- Front shell of a robot's two-eyed head, which nods 15 degrees down and 30 up. Datum: head centre on the tilt axis, front is −y, mm.
- Rear shell meets it at y 0: a stadium of radius 76 about x ±82. Its M4 inserts are at (±122,±40) and are screwed from the front.
- Cradle plate, front face at y −60: 2.9 tapping screws come from behind at x ±58, z ±43.
- Front plane at y −77.5: a removable face plate covers it and plugs into rubber sleeves, 9.9 across, at (±122,±40). Eye lenses with flanges 82 across rest on it at x ±82 and are lit from behind.
- Three camera lenses, 13 across: x 0, z 0 and ±23.
- A fixed spray wall, 83 wide, rises from below to z −59, its front at y −24.4 with the head level.
- A pleated cover, 78 wide, closes the gap between the front of that wall and this shell, and keeps fingers out. It is bonded to both.
- Someone may shove its side with 200 N. 200 a year.

This is a visible shell with bosses and deep wells, so I mould it in PC-ABS, which takes knocks better than plain ABS. The skin is 2.5 mm. It pulls forward, narrowing from the stadium at the seam to two eye circles with a dip between them.

Four bosses, 15 long, reach the cradle. A shove of 200 N puts 50 N on each, or 50 × 15 / 28 = 27 MPa at the root. That should hold, but I'd test it.

The wells at (±122,±40) run the full depth to the seam. Their floors take the heads of the rear shell's screws, and their mouths take the rubber sleeves, so one feature does both jobs and the face plate hides it.

The eye openings are 70 across, so the 82 flanges rest on the rim. The slot underneath starts at y −48. With the head 15 degrees down, that edge comes within about 4 mm of the spray wall. With the head level the gap is about 24 mm, so a finger could get in and be crushed. The pleated cover is bonded to that edge, and must be on before the head is driven.

The part in CadQuery (millimetres):

```python
"""Head front."""

import math
import cadquery as cq

CLEAR = {3: 3.4, 4: 4.5, 5: 5.5, 6: 6.6, 8: 9}  # clearance holes, ISO 273 medium
TAPPING_PILOT = 2.3
SKIN = 2.5  # injection mouldings
ALU_SHEET = 3.04
CRADLE_Y = -57
EYE_X, HEAD_R, FACE_Y, FACE_R = 82, 76, -77.5, 74
BROW = [(0, 75.7), (-26, 72.5), (-52, 64.5), (FACE_Y, 52.5)]  # half height between the eyes, from the seam forward
EYE_D = 74
BRIDGE_LENS_D = 14
BRIDGE_PITCH = 23
HEAD_TUBE, HEAD_BOSS, HEAD_WELL, WELL_T = (122, 40), (58, 43), (7, 6.2), 2.1
YOKE_SLOT = (43.5, 47, -48, 60)  # half width at its ends and at the seam, front and rear end


def both(x, *rest):
    return [(-x, *rest), (x, *rest)]


def four(x, y):
    return [(-x, -y), (x, -y), (-x, y), (x, y)]


def symmetric(corners):
    """The right half of an outline, followed by its mirror image."""
    return [*corners, *((-c[0], *c[1:]) for c in reversed(corners))]


def upright(y):
    """A workplane across the head at y, facing forward."""
    return cq.Workplane("XZ", origin=(0, y, 0))


def goggles(depth, radius, waist):
    """Two eye circles, joined by arcs that dip to the waist."""
    blend = (EYE_X ** 2 + waist ** 2 - radius ** 2) / (2 * (radius - waist))
    x, y = EYE_X * blend / (radius + blend), (waist + blend) * radius / (radius + blend)
    return (
        upright(depth)
        .moveTo(x, -y)
        .threePointArc((EYE_X + radius, 0), (x, y))
        .threePointArc((0, waist), (-x, y))
        .threePointArc((-EYE_X - radius, 0), (-x, -y))
        .threePointArc((0, -waist), (x, -y))
        .close()
        .val()
    )


def brow_body(wall=0):
    """The front of the head; with a wall, the room inside it."""
    sections = []
    for k, (y, waist) in enumerate(BROW):
        (y0, w0), (y1, w1) = BROW[max(k - 1, 0)], BROW[min(k + 1, len(BROW) - 1)]
        radius = HEAD_R + (FACE_R - HEAD_R) * y / FACE_Y - wall
        sections.append(goggles(y, radius, waist - wall * math.hypot(1, (w1 - w0) / (y1 - y0) * bool(k))))
    body = cq.Workplane(obj=cq.Solid.makeLoft(sections))
    if wall:
        body = body.cut(upright(FACE_Y + wall).rect(4 * HEAD_R + EYE_X, 4 * HEAD_R).extrude(4 * wall))
    return body


def yoke_slot():
    narrow, wide, front, rear = YOKE_SLOT
    return (
        cq.Workplane("XY", origin=(0, 0, -HEAD_R / 2))
        .polyline(symmetric([(narrow, front), (wide, 0), (narrow, rear)]))
        .close()
        .extrude(-HEAD_R)
        .edges("|Z")
        .edges("<Y or >Y")
        .fillet(4)
    )


def cones(places, y, bottom, top, height):
    """Cones that rise from y towards the seam."""
    cone = cq.Solid.makeCone(bottom, top, height, cq.Vector(0, 0, 0), cq.Vector(0, 0, -1))
    return upright(y).pushPoints(places).eachpoint(lambda loc: cone.moved(loc), True)


wall, plate = FACE_Y + SKIN, CRADLE_Y - ALU_SHEET
bosses, wells = four(*HEAD_BOSS), four(*HEAD_TUBE)

shell = brow_body().cut(brow_body(SKIN)).cut(yoke_slot())

# for the cradle
shell = shell.union(cones(bosses, wall, 3.3, 3, plate - wall))
shell = shell.cut(cones(bosses, wall, TAPPING_PILOT / 2 - 0.1, TAPPING_PILOT / 2 + 0.05, plate - wall))

# wells for the screws of the back, under the face plate
shell = shell.union(cones(wells, FACE_Y, *HEAD_WELL, -FACE_Y))
shell = shell.cut(cones(wells, FACE_Y, *(r - WELL_T for r in HEAD_WELL), -FACE_Y - SKIN))
shell = shell.cut(upright(FACE_Y).pushPoints(wells).circle(CLEAR[4] / 2).extrude(FACE_Y))

shell = shell.cut(upright(FACE_Y).pushPoints(both(EYE_X, 0)).circle(EYE_D / 2 - 2).extrude(-SKIN))
shell = shell.cut(upright(FACE_Y).rarray(1, BRIDGE_PITCH, 1, 3).circle(BRIDGE_LENS_D / 2).extrude(-SKIN))

result = shell
```
